- Stiffens the door of an oil-filled work tank, so that its gasket stays tight.
- Datum: centre of the door skin's inner face. The door is a 2.5 mm steel pan, 880 x 360 mm, with edges 17 mm deep.
- The gasket's inner edges lie 415 mm left and right and 155 mm below. The inside of the pan's upper edge is 177 mm above.
- Tank opening: 411 mm to each side, sill 150 mm below, open at the top. Its frame starts 17.5 mm behind the skin; work may stand 107 mm behind it.
- The door swings on a vertical axis 454 mm to one side.
- Load: 300 N from the gasket and 280 N from oil standing up to 125 mm above datum. Hinges and latches 900 mm apart carry it.
- The gasket is squeezed by 2.5 mm; the door may bow by a tenth of that.
- No oil may stay behind when the bath drains.
- 200 a year.

The door must stay flat under 580 N. Alone, its pan has a second moment of about 6,600 mm⁴ and would bow 5 x 580 x 900³ / (384 x 210,000 x 6,600) = 4 mm, more than the gasket's squeeze.

A second skin set off from the first adds stiffness for little weight. This is a shallow pan, 790 x 288 x 30 mm, welded to the door by its rim. The closed box has about 280,000 mm⁴ and bows 0.09 mm.

It is 1.5 mm DC01, laser cut and folded, which needs no press tool for 200 a year. Powder coating follows welding.

The pan enters the tank opening with 16 mm free at each side and 13 mm over the sill.

Its upper side stops 26 mm under the door's upper edge, which stands 14.5 mm off the skin, so that a torch reaches the upper rim. A pan 308 mm high would leave only 6 mm there, where no torch gets in, and would be hardly stiffer, with about 290,000 mm⁴.

Oil gets into the box, so four notches, 60 x 12 mm, in the lower rim let it out. Four more in the upper rim lie some 25 mm above the oil and let air in.

The part in build123d (millimetres):

```python
"""Door stiffener. Welded by its rim inside the door, it closes a box that gasket and oil bow by 0.1. Notches drain it below and vent it above, so it empties with the bath.
The origin is the middle of the pan's face toward the tank, 7 above and 30 behind the middle of the door skin's inner face; z points to the skin, and y is vertical."""

from build123d import *

UP = (0, 0, 1)
RIGHT = (1, 0, 0)
BACK = (0, 1, 0)
AXES = {"X": RIGHT, "Y": BACK, "Z": UP}
SIDES = (-1, 1)
CUT = Mode.SUBTRACT


def both(half, middle=0):
    return (middle - half, middle + half)


DOOR_BOX_W = 790
DOOR_BOX_H = 288  # leaves the torch 26 under the door's upper edge
DOOR_BOX_DEPTH = 30
DOOR_BOX_T = 1.5
DOOR_DRAINS, DOOR_DRAIN_PITCH, DOOR_DRAIN_W, DOOR_DRAIN_DEPTH = 4, 220, 60, 12


def block(xs, ys, zs, mode=Mode.ADD):
    with Locations((min(xs), min(ys), min(zs))):
        Box(abs(xs[1] - xs[0]), abs(ys[1] - ys[0]), abs(zs[1] - zs[0]), align=Align.MIN, mode=mode)


def across(axis, at):
    """The sketch plane square to an axis: (y, z) across X, (x, z) across Y, (x, y) across Z."""
    return {"X": Plane.YZ.offset(at), "Y": Plane.XZ.offset(-at), "Z": Plane.XY.offset(at)}[axis]


def run(sketch, axis, span, mode=Mode.ADD):
    extrude(sketch.sketch, amount=max(span) - min(span), dir=AXES[axis], mode=mode)


def slots(axis, points, length, width, span, angle=0):
    with BuildSketch(across(axis, min(span))) as outline:
        with Locations(*points):
            SlotOverall(length, width, rotation=angle)
    run(outline, axis, span, CUT)


def fold(axis, points, t, span, radius=0):
    """Bent sheet along an axis. The points follow one face, the metal lies to their left, and each bend has an inner radius of t, if no other is given."""
    near = [Vector(*p) for p in points]
    ways = [(b - a).normalized() for a, b in zip(near, near[1:])]
    lefts = [Vector(-w.Y, w.X) for w in ways]
    far = [p + (a + b) * (t / (1 + a.dot(b))) for p, a, b in zip(near, [lefts[0], *lefts], [*lefts, lefts[-1]])]
    with BuildSketch(across(axis, min(span))) as outline:
        Polygon(*[(p.X, p.Y) for p in near + far[::-1]], align=None)
        for k in range(1, len(near) - 1):
            outer, inner = (near[k], far[k]) if ways[k - 1].cross(ways[k]).Z > 0 else (far[k], near[k])
            fillet(outline.vertices().sort_by_distance(inner)[0], radius or t)
            fillet(outline.vertices().sort_by_distance(outer)[0], (radius or t) + t)
    run(outline, axis, span)


def pan(width, height, depth, t, lip=0):
    """A sheet on z = 0 with four flanges folded up, and relieved, closed corners; two flanges may end in a lip folded inward."""
    w, h = width / 2, height / 2
    sides = [(-w, depth), (-w, 0), (w, 0), (w, depth)]
    fold("Y", [(lip - w, depth), *sides, (w - lip, depth)] if lip else sides, t, both(h - 2 * t))
    fold("X", [(-h, depth), (-h, 0), (h, 0), (h, depth)], t, both(w - 2 * t))
    for s in SIDES:
        block((s * w, s * (w - t)), both(h), (2 * t, depth - 2 * t * bool(lip)))
        block(both(w - t - 0.2), (s * h, s * (h - t)), (2 * t, depth))


with BuildPart() as stiffener:
    pan(DOOR_BOX_W, DOOR_BOX_H, DOOR_BOX_DEPTH, DOOR_BOX_T)
    slots("Y", [((k - (DOOR_DRAINS - 1) / 2) * DOOR_DRAIN_PITCH, DOOR_BOX_DEPTH) for k in range(DOOR_DRAINS)], DOOR_DRAIN_W, 2 * DOOR_DRAIN_DEPTH, both(DOOR_BOX_H / 2))

result = stiffener.part
```
